This housing holds the motor of a robot joint and closes the back of its gear. Datum z = 0 is its front rim, where the gear's fixed ring lies; minus is rearward.

- Gear ring: Ø61.9, with a centring spigot Ø46.98 that reaches 1.5 mm into the housing. Six M3 screws on Ø55 come through it and reach 5.8 mm past the rim.
- Gear cam: turns in front, its back at −1; its Ø17 hub runs on to the front bearing.
- Front ball bearing: 15 × 24 × 5, from −2.4 to −7.4. A spring pushes it forward with 60 N.
- Stator: Ø51.96, bonded in, from −11 to −26. Its coils stand out 2.5 mm at each end, within Ø47.
- Rear cap: spigot Ø51.96 × 2, its face at −31, three M2.5 screws on Ø57.

The whole slides through a Ø62 bore. Motor torque is 0.6 N m at peak, and its heat must get out. 150 a year.

Rotor and stator must share one axis, so the part is turned and both seats are bored from the rear in one chucking. 6061 aluminium carries the motor's heat outward and is light.

The outside is Ø61.8, which slides through the Ø62 bore. The Ø52 stator bore leaves a 4.9 mm wall, enough for the M2.5 threads in the rear face. The bore stops at −11 against a shoulder. The glue round the stator, 0.02 mm thick, carries the 0.6 N m at about 0.01 MPa. Ahead of it, Ø49 clears the coils.

The bearing seat is 0.01 mm under 24 mm for a light press. A lip with a Ø22 hole takes the spring's 60 N.

In front, a Ø47 recess 1.6 mm deep centres the gear ring with 0.02 mm of play and leaves 0.6 mm to the cam. The six M3 threads are 6.7 mm long, so the screws don't bottom. They end ahead of the stator bore, where the metal is thicker.

CAD program (build123d, mm):

```python
"""Large motor housing."""

import math
from types import SimpleNamespace as Sizes
from build123d import *

TAP_DRILL = {2: 1.6, 2.5: 2.05, 3: 2.5, 4: 3.3, 5: 4.2, 6: 5}
PITCH = {2: 0.4, 2.5: 0.45, 3: 0.5, 4: 0.7, 5: 0.8, 6: 1}
DRILL_POINT = 118
EDGE = 0.4
LEAD = 0.5  # lead-in chamfers
LARGE = Sizes(name="Large", rated=24, peak=37, case=62, flange=75, mount_pcd=68, case_pcd=55, race=44, ring=9, boss=2.2, cup=43.2, spigot=47, rim=-33.5,
              spacer=14.5, case_screw=35, screw=4, out_pcd=30, flex_pcd=19, flex_screw=10, stator=52, stack=20, magnet=30, cap_pcd=57, pilot=5, shunt=5)
HEAD_SEAT = -4.3  # where the heads of the six M3 screws bear; like rim, measured from the joint's output face
HOUSING_FLOOR = -1.6
FRONT_BEARING = -2.4
STATOR_SEAT = -11
BALL_D = 24
BALL_WIDTH = 5
BALL_LIP = 22
BALL_SEAT = BALL_D - 0.01
CAP_SCREW_ANGLE = 30


def polar(pcd, count, start=0):
    """Spots evenly spaced on a circle."""
    return [at_angle(pcd / 2, start + k * 360 / count) for k in range(count)]


def at_angle(radius, angle):
    return radius * math.cos(math.radians(angle)), radius * math.sin(math.radians(angle))


def level(z, plane=Plane.XY, facing=1):
    """The plane z above another; facing -1 looks the other way."""
    return Plane(plane.origin + plane.z_dir * z, plane.x_dir, plane.z_dir * facing)


def chamfered(outline):
    """An outline of (diameter, z) corners, with a chamfer drawn wherever a corner has a third number."""
    points = []
    for k, (d, z, *size) in enumerate(outline):
        for near_d, near_z, *_ in (outline[k - 1], outline[(k + 1) % len(outline)]) if size else ():
            share = size[0] / math.hypot((near_d - d) / 2, near_z - z)
            points.append((d + (near_d - d) * share, z + (near_z - z) * share))
        points += [] if size else [(d, z)]
    return points


def turn(outline, plane=Plane.XY, mode=Mode.ADD):
    """Revolves an outline of (diameter, z) corners about the plane's normal."""
    with BuildSketch(Plane(plane.origin, plane.x_dir, -plane.y_dir)) as half:
        Polygon(*[(d / 2, z) for d, z in chamfered(outline)], align=None)
    revolve(half.sketch, Axis(plane.origin, plane.z_dir), mode=mode)


def holes(plane, spots, d, depth, **more):
    """Rows of a hole table: drilled from the plane against its normal, depth to the full diameter."""
    return [dict(at=tuple(plane.from_local_coords(spot)), along=tuple(-plane.z_dir), d=d, depth=depth, **more) for spot in spots]


def tapped(plane, spots, size, length):
    return holes(plane, spots, TAP_DRILL[size], round(length + 3 * PITCH[size], 1), tap=size, tap_depth=length)


def drill(table):
    """Cuts the holes of a table; threads stand at their major diameter."""
    cutters = []
    for hole in table:
        r, depth = hole.get("ream", hole["d"]) / 2, hole["depth"]
        wide, deep = hole.get("tap", 2 * r) / 2, hole.get("tap_depth", depth)
        sink = hole.get("countersink", 0) / 2
        side = [(sink, 1), (sink, 0), (wide, wide - sink)] if sink else [(wide, 1)]
        side += [(wide, -deep), (r, -deep), (r, -depth)] if wide > r else [(r, -depth)]
        point = r / math.tan(math.radians(DRILL_POINT / 2))
        half = Face(Wire.make_polygon([(x, 0, z) for x, z in [(0, 1), *side, (0, -depth - point)]]))
        cutters.append(Plane(hole["at"], z_dir=-Vector(hole["along"])) * Solid.revolve(half, 360, Axis.Z))
    add(cutters, mode=Mode.SUBTRACT)


def housing_end(s):
    """z of a motor housing's rear face, from its rim."""
    return STATOR_SEAT - s.stack


def motor_bores(s, front):
    """Stator seat, bearing seat and lip, from the rear face to the front one."""
    back = FRONT_BEARING - BALL_WIDTH
    return [(s.stator, housing_end(s), LEAD), (s.stator, STATOR_SEAT), (s.stator - 3, STATOR_SEAT), (s.stator - 3, back),
            (BALL_SEAT, back, 0.3), (BALL_SEAT, FRONT_BEARING), (BALL_LIP, FRONT_BEARING), (BALL_LIP, front)]


def housing_outline(s):
    return [(s.spigot, HOUSING_FLOOR), (s.spigot, 0, 0.3), (s.case - 0.2, 0, EDGE), (s.case - 0.2, housing_end(s), LEAD), *motor_bores(s, HOUSING_FLOOR)]


def cap_spots(s):
    """As seen from the rear."""
    return polar(s.cap_pcd, 3, CAP_SCREW_ANGLE)


def cap_screw_holes(s):
    return tapped(level(housing_end(s), facing=-1), cap_spots(s), 2.5, 5)


def housing_holes(s):
    return tapped(Plane.XY, polar(s.case_pcd, 6), 3, round(s.case_screw - HEAD_SEAT + s.rim + 0.9, 1)) + cap_screw_holes(s)


s = LARGE

with BuildPart() as housing:
    turn(housing_outline(s))
    drill(housing_holes(s))

result = housing.part
```
